A chain wheel turns on top of a 6 m welding column, right where a fitter climbs up. I need the front half of the cover that keeps hands out of it.

Datum: the wheel's shaft, which lies 237 mm above a flat steel top plate. The chain falls through a slot in that plate; its outer edge is 99 mm in front of the shaft, and the slot ends at 106 mm. The plate's own edge is at 180 mm. Two M6 threads wait in the plate 147 mm in front of the shaft, 40 mm to each side of the chain's middle.

The rear half of the cover meets yours on the vertical plane through the shaft. It is 136 mm wide, and the underside of its top is 478 mm above the plate. Separate flat plates close both sides. It carries no load beyond a knock or a hand. Forty a year.

A cover like this is one strip of sheet with two bends: foot, front wall and top. It is laser cut from 2.28 mm S235 and folded, which needs no tooling at forty a year and welds easily to the side plates.

The wall's inner face stands 125 mm in front of the shaft. That leaves 26 mm to the chain and 19 mm to the slot. The foot turns outwards and ends at 160 mm, 20 mm inside the plate's edge, so both screws can be reached from above with the cover in place. Their holes are 7.6 mm for M6, to take up the error of a folded and welded part.

The top ends exactly over the shaft, level with the rear half. The front can then come off alone, without disturbing the shaft.

CAD program (CadQuery, mm):

```python
"""Guard front. The origin lies on the top plate at the chain's middle, 240 mm behind the shaft; x runs along the shaft, -y to the front and z up."""

import math
import cadquery as cq

BOTH = (-1, 1)
T2 = 2.28
CLEAR = {4: 4.5, 5: 5.5, 6: 6.6, 8: 9, 10: 11, 12: 13.5, 14: 16, 16: 17.5, 20: 22}  # ISO 273, medium, except M14, which has 15.5 there
HOIST_Y = -240
GUARD = [(-400, 0), (-365, 0), (-365, 478), (HOIST_Y, 478)]  # inner face: y, height on the top plate
GUARD_W = 136
GUARD_SCREWS = [(s * 40, -387) for s in BOTH]


def bend_radius(thickness):
    return math.ceil(1.2 * thickness)


def bend(y, z):
    """Selects the edge along x through a corner of the section."""
    return cq.selectors.NearestToPointSelector((0, y, z))


section = [(-400, T2), (-365 - T2, T2), (-365 - T2, 478 + T2), (HOIST_Y, 478 + T2)]
radius = bend_radius(T2)

guard = (
    cq.Workplane("YZ", origin=(-GUARD_W / 2, 0, 0))
    .polyline(GUARD + section[::-1])
    .close()
    .extrude(GUARD_W)
)
guard = guard.edges(bend(*section[1]) + bend(*GUARD[2])).fillet(radius)
guard = guard.edges(bend(*GUARD[1]) + bend(*section[2])).fillet(radius + T2)

screws = cq.Workplane("XY").pushPoints(GUARD_SCREWS).circle(CLEAR[6] / 2 + 0.5).extrude(T2)

result = guard.cut(screws)
```
